An inspection robot carries its battery low between its axles, in the bottom of a sealed tub. This part is that bottom. Positions are from the robot's middle and the floor.

- The battery is 276 mm across the robot, 148 mm along it and 98 mm high. It weighs 6 kg, and its underside lies at 93 mm.
- Two hoops that hold the battery stand on the part, 65 mm to either side of the middle. Their feet reach 98 mm fore and aft.
- The tub's side plates have their inner faces at 137 mm left and right. The battery slides in through an opening in either plate, 152 mm wide and from 93 to 195 mm up, and its ends stand 1 mm into these openings.
- Two shelves, 3 mm thick with their tops at 203 mm, end 145.1 mm ahead of and behind the middle. The part closes the tub between them.
- Gearmotors begin 169 mm fore and aft. Nothing may hang below 72 mm, where the side plates end.
- Shocks reach 7 g. Splashes and ash come from below, and none may get in.
- 100 a year.

The opening between the shelves has to be closed down to the battery's level without leaks, so the fewer seams the better. One strip of 3 mm 5052 sheet, laser-cut and bent twice into a U, makes the floor and both end walls. Only its edges are left to weld.

The U is 290 mm over its walls, which puts their outsides 0.1 mm from the shelves as a weld's root gap. The walls end at 203 mm, flush with the shelves' tops. Its length of 273.8 mm leaves the same 0.1 mm at each side plate. The floor lies from 90 to 93 mm.

At 7 g the battery presses with 6 × 9.81 × 7 = 412 N. Taken as a beam of 274 mm between the side plates, the floor sees about 33 MPa. The sheet yields near 190, but only near 65 where the welds of its edges and of the hoops' feet soften it. That is still about twice the stress, so it needs no ribs. The sheet is tumbled before welding and powder-coated after it.

The model, in OpenSCAD:

```openscad
// Battery well.

$fn = 96;

PLATE = 3;
SEAM = 0.1;  // root gap on each side of a weld

TUB_X = 140;
SHELF_Z = 200;
BELLY_Z = 90;
WELL_Y = 145;
INSIDE_X = TUB_X - PLATE - SEAM;

BEND = 2 * PLATE;  // outer radius; the inner one is PLATE
eps = 0.01;

// The well's section in y and z, set in from its outer skin, with round bottom corners.
module section(inset, top) {
    hull() {
        for (side = [-1, 1])
            translate([side * (WELL_Y - BEND), BELLY_Z + BEND])
                circle(r = BEND - inset);
        translate([-(WELL_Y - inset), BELLY_Z + BEND])
            square([2 * (WELL_Y - inset), top - BELLY_Z - BEND]);
    }
}

// A strip, width wide along x, bent up at both ends.
module channel(width) {
    rotate([90, 0, 90])
        linear_extrude(height = width, center = true)
            difference() {
                section(0, SHELF_Z + PLATE);
                section(PLATE, SHELF_Z + PLATE + eps);
            }
}

channel(2 * INSIDE_X);
```
